Switches a battery-powered phone stand on and off, and shows its lamp.

Datum: the plane where the button bears on the inside of the housing wall, on the button's axis. Outward is positive. The plane leans 3.6 degrees with the wall.

- The wall's outer face is about 3.1 mm out. Its hole is an upright oval, 8.1 × 14.1 mm.
- A tact switch lies on the axis. Its 3.5 mm plunger, already pressed 0.6 mm, has its tip at −4.45 mm, with 0.7 mm of travel left at 1.6 N.
- The lamp is 5.8 mm above the axis, on a board whose face is at −8.85 mm.
- The button goes in first, from inside. The board with its switch then slides up past it from below.
- It must not fall out, and must carry a power sign that won't wear off.
- 100,000 a year.

One piece has to press the switch and carry light, so it is moulded in translucent polycarbonate.

- The body is 7.7 × 13.7 mm, which leaves 0.2 mm all round in the hole, and its face stands about 0.6 mm proud of the wall.
- A flange 1.35 mm wide and 1.2 mm thick bears behind the wall and keeps the button in. It slopes 3.6 degrees with the wall.
- The back is hollow, for even walls. A cross of 1.15 mm ribs reaches to the plunger at −4.45 mm.
- The cross has a 1.4 mm ramp on its lower side. Without it the plunger would catch as the board slides up.
- A 1.8 mm light pipe runs to −6.5 mm, in front of the lamp.
- The power sign is sunk 0.2 mm into the face by the mould, so there is no print to wear.

CAD program (build123d, mm):

```python
"""Button. z points out of the wall, from the flange's front."""

from math import radians, tan
from build123d import *

DRAFT, FINE = 1.0, 0.6  # degrees on walls; on ribs, bosses and guides
ROOT_FILLET = 0.5  # inside corners
RIB = 1.2
BUTTON_W = 7.7
BUTTON_H = 13.7
BUTTON_LEAN = 3.6
BUTTON_FACE_Y, BUTTON_FLANGE_Y = -42.4, -38.65
SIGN_D, SIGN_LINE, SIGN_DEPTH = 4.8, 0.6, 0.2  # the power sign, moulded in
BUTTON_BRIM, BUTTON_STEM, BUTTON_WEB, BUTTON_RAMP = 1.35, 3.4, 1.15, 1.4
PIPE_D, PIPE_Y, PIPE_L = 1.8, 5.8, 6.5  # light pipe from the lamp to the button's face
BOARD_T = 1.2
BOARD_Y = -28.6
SWITCH_FREE = 5
SWITCH_PRELOAD = 0.6
SWITCH_H = SWITCH_FREE - SWITCH_PRELOAD


def lean(height, angle=FINE):
    return height * tan(radians(angle))


def level(z):
    return Plane.XY.offset(z)


def outline(points, plane=Plane.XZ):
    with BuildSketch(plane) as sketch:
        with BuildLine():
            Polyline(*points, close=True)
        make_face()
    return sketch.sketch


def peg(d, root, tip, draft=FINE, mode=Mode.ADD):
    """A round boss or cored hole, d across at the height root, that narrows toward tip."""
    height = abs(tip - root)
    radii = (d / 2, d / 2 - lean(height, draft))[:: 1 if tip > root else -1]
    with Locations((0, 0, (root + tip) / 2)):
        Cone(*radii, height, mode=mode) if draft else Cylinder(d / 2, height, mode=mode)


def block(x0, x1, y0, y1, root, tip, draft=FINE, mode=Mode.ADD):
    """A rib or pocket with these sizes at the height root, that narrows toward tip."""
    extrude(outline([(x0, y0), (x1, y0), (x1, y1), (x0, y1)], level(root)), amount=tip - root, taper=draft, mode=mode)


def corners(builder, z, *radii):
    """The level edges at the height z; with radii, only the circles of those sizes."""
    flat = [e for e in builder.edges() if all(abs((e @ t).Z - z) < 0.001 for t in (0, 0.3, 0.7))]
    return [e for e in flat if not radii or e.geom_type == GeomType.CIRCLE and any(abs(e.radius - r) < 0.15 for r in radii)]


height = BUTTON_FLANGE_Y - BUTTON_FACE_Y
slope = Plane.XY.rotated((-BUTTON_LEAN, 0, 0))
with BuildPart() as button:
    with BuildSketch(level(-RIB)):
        SlotOverall(BUTTON_H + 0.06, BUTTON_W + 0.06, rotation=90)
    extrude(amount=height + 2 * RIB, taper=FINE)
    split(bisect_by=slope.offset(height), keep=Keep.BOTTOM)
    split(bisect_by=slope, keep=Keep.TOP)
    fillet(button.faces().sort_by(Axis.Z)[-1].edges(), 0.7)
    with BuildSketch(slope.offset(height - SIGN_DEPTH)):
        Circle(SIGN_D / 2)
        Circle(SIGN_D / 2 - SIGN_LINE, mode=Mode.SUBTRACT)
        with Locations((0, SIGN_D / 3)):
            Rectangle(SIGN_D / 2, SIGN_D / 2, mode=Mode.SUBTRACT)
            SlotOverall(0.6 * SIGN_D, SIGN_LINE, rotation=90)
    extrude(amount=2 * SIGN_DEPTH, dir=(0, 0, 1), mode=Mode.SUBTRACT)
    with BuildSketch(slope):
        SlotOverall(BUTTON_H + 2 * BUTTON_BRIM, BUTTON_W + 2 * BUTTON_BRIM, rotation=90)
    extrude(amount=-RIB)
    with BuildSketch(level(height - 1.5)):
        SlotOverall(BUTTON_H - 2 * RIB, BUTTON_W - 2 * RIB, rotation=90)
    extrude(amount=-height - RIB, taper=-DRAFT, mode=Mode.SUBTRACT)
    fillet(corners(button, height - 1.5), ROOT_FILLET)
    tip = BUTTON_FLANGE_Y - (BOARD_Y - BOARD_T - SWITCH_H)  # a cross of ribs presses the switch
    block(-BUTTON_WEB / 2, BUTTON_WEB / 2, -BUTTON_STEM / 2 - BUTTON_RAMP, BUTTON_STEM / 2, height - 1.5, tip)
    chamfer(button.faces().sort_by(Axis.Z)[0].edges().sort_by(Axis.Y)[0], BUTTON_RAMP)  # the plunger rides up it as the board slides in
    block(-BUTTON_STEM / 2, BUTTON_STEM / 2, -BUTTON_WEB / 2, BUTTON_WEB / 2, height - 1.5, tip)
    with Locations((0, PIPE_Y)):
        peg(PIPE_D, height - 1.5, -PIPE_L)

result = button.part
```
